At each wheel of a four-wheeled amphibious toy, this gear takes the drive from the last gear of a train and turns the wheel's axle. Its mate has 33 teeth of module 0.7 and 4.4 mm face width, 23 mm away. The axle is a 3 mm stainless pin with a 7 mm long knurl, and the gear must also keep it from sliding out: the case's two inner faces are 10.8 mm apart, the mate's teeth begin 0.4 mm from the one farther from the wheel, and a skidding wheel pushes along the axle with about 5 N. A blocked wheel puts 0.35 N m on it, sometimes under water. 200,000 a year.

The gear has two jobs, torque and end location, and one long hub does both. It is 10.4 mm long between faces 10.8 mm apart, so it leaves 0.4 mm of float and passes the wheel's side push straight into the case. No clip is needed.

The bore is 2.94 mm for a knurled 3 mm axle, and the gear is simply pressed on. At 0.35 N m the knurl pushes with 0.35 / 0.0015 = 233 N. Over its 66 mm² of surface that is 3.5 MPa. The hub's 2 mm wall backs it. A chamfer at the end where the axle enters starts it straight.

Acetal runs wet without swelling, and a mould forms the 33 teeth and the bore together. The tooth force is 30 N, or about 30 MPa at the root. Around the hub the web is sunk to 1.8 mm, so no thick section shrinks and pulls the teeth out of round.

The part in build123d (millimetres):

```python
"""Axle gear. z runs toward the wheel from the near end of the teeth, 0.4 mm from the case's inner face."""

from functools import cache
from math import acos, cos, degrees, pi, radians, sin, tan
from build123d import *

THIN = 1.6
DRAFT, RIB_DRAFT = 1.0, 0.6
LEAD_IN = 0.4  # the chamfer at the mouth of a bore
FINE_LASH = 0.07
TRAIN_M = 0.7
Z_TRAIN = 33
TRAIN_PITCH = 23
TRAIN_WIDTH = 4.4
TRAIN_SHIFT = (TRAIN_PITCH / TRAIN_M - Z_TRAIN) / 2
GEAR_ROOM = 10.8
AXLE_D = 3
KNURL_FIT = 0.06
POD_IN = 72.5
POD_FLOOR = POD_IN + THIN
TRAIN_FACE = 74.5
CUT = Mode.SUBTRACT
SIDES = (1, -1)


def slope(height, draft=DRAFT):
    return abs(height) * tan(radians(draft))


def pad(sketch, z0, z1, draft=DRAFT):
    """The sketch at z0, narrowing toward z1."""
    face = sketch.face()
    face = face if face.normal_at().Z > 0 else -face
    solid = Solid.extrude_taper(face, (0, 0, abs(z1 - z0)), draft) if draft else Solid.extrude(face, (0, 0, abs(z1 - z0)))
    return Pos(0, 0, z0) * (solid if (solid.center().Z > 0) == (z1 > z0) else solid.mirror(Plane.XY))


def peg(x, y, d, z0, z1, draft=DRAFT):
    """A round of diameter d at z0, narrowing toward z1."""
    plane, high = Plane((x, y, z0), x_dir=(1, 0, 0), z_dir=(0, 0, z1 - z0)), abs(z1 - z0)
    return Solid.make_cone(d / 2, d / 2 - slope(high, draft), high, plane) if draft else Solid.make_cylinder(d / 2, high, plane)


def pin(x, y, d, z0, z1):
    return peg(x, y, d, z0, z1, 0)


def lead_in(x, y, d, mouth, way, size=LEAD_IN):
    """The chamfer of a hole of diameter d that runs from its mouth up (way 1) or down."""
    return peg(x, y, d + 2 * size + 0.2, mouth - way * 0.1, mouth + way * (size + 0.1), 45)


def polar(r, angle, at=(0, 0)):
    return at[0] + r * cos(radians(angle)), at[1] + r * sin(radians(angle))


@cache
def gear(module, teeth, shift=0.0, only=None, lash=FINE_LASH):
    """Involute teeth of 20 degrees, the first on +x; with only, a sector of so many."""
    pitch, pressure = module * teeth / 2, radians(20)
    base, root, tip = pitch * cos(pressure), pitch + module * (shift - 1.25), pitch + module * (0.95 + shift * 0.7)
    involute = lambda a: tan(a) - a
    half = lambda r: degrees((pi * module / 2 + 2 * shift * module * tan(pressure) - lash) / (2 * pitch) + involute(pressure) - involute(acos(min(base / r, 1))))
    low = base if base > root + 0.1 else root
    radii, count, step = (low, (low + tip) / 2, tip), only or teeth, 360 / teeth
    with BuildSketch() as sketch:
        with BuildLine() as tooth:
            for s in SIDES:
                ThreePointArc(*[polar(r, s * half(r)) for r in radii])
                if low > root:
                    Line(polar(root, s * half(root)), polar(low, s * half(low)))
            Line(polar(tip, -half(tip)), polar(tip, half(tip)))
        edges = [e.rotate(Axis.Z, k * step) for k in range(count) for e in tooth.edges()]
        for k in range(count):
            a, b = k * step + half(root), ((k + 1) * step if k + 1 < count else 360) - half(root)
            edges.append(Edge.make_three_point_arc(polar(root, a), polar(root, (a + b) / 2), polar(root, b)))
        make_face(edges)
    return sketch.sketch


def teeth(module, count, z0, z1, shift=0.0, only=None):
    return pad(gear(module, count, shift, only), z0, z1, 0)


def train_gear(hub, z0, z1):
    """A wheel of the output stage with a sunk web and a hub from z0 to z1."""
    with BuildPart() as wheel:
        add(teeth(TRAIN_M, Z_TRAIN, 0, TRAIN_WIDTH, TRAIN_SHIFT))
        add(peg(0, 0, 16.6, TRAIN_WIDTH + 0.1, 1.8), mode=CUT)
        add([pin(0, 0, hub, z0, 2), peg(0, 0, hub, 2, z1, RIB_DRAFT)])
    return wheel.part


AXLE_HUB = POD_FLOOR + GEAR_ROOM - TRAIN_FACE - 0.2


@cache
def make_axle_gear():
    with BuildPart() as wheel:
        add(train_gear(7, -0.2, AXLE_HUB))
        add([pin(0, 0, AXLE_D - KNURL_FIT, -1, 12), lead_in(0, 0, AXLE_D, AXLE_HUB, -1, 0.3)], mode=CUT)
    return wheel.part


result = make_axle_gear()
```
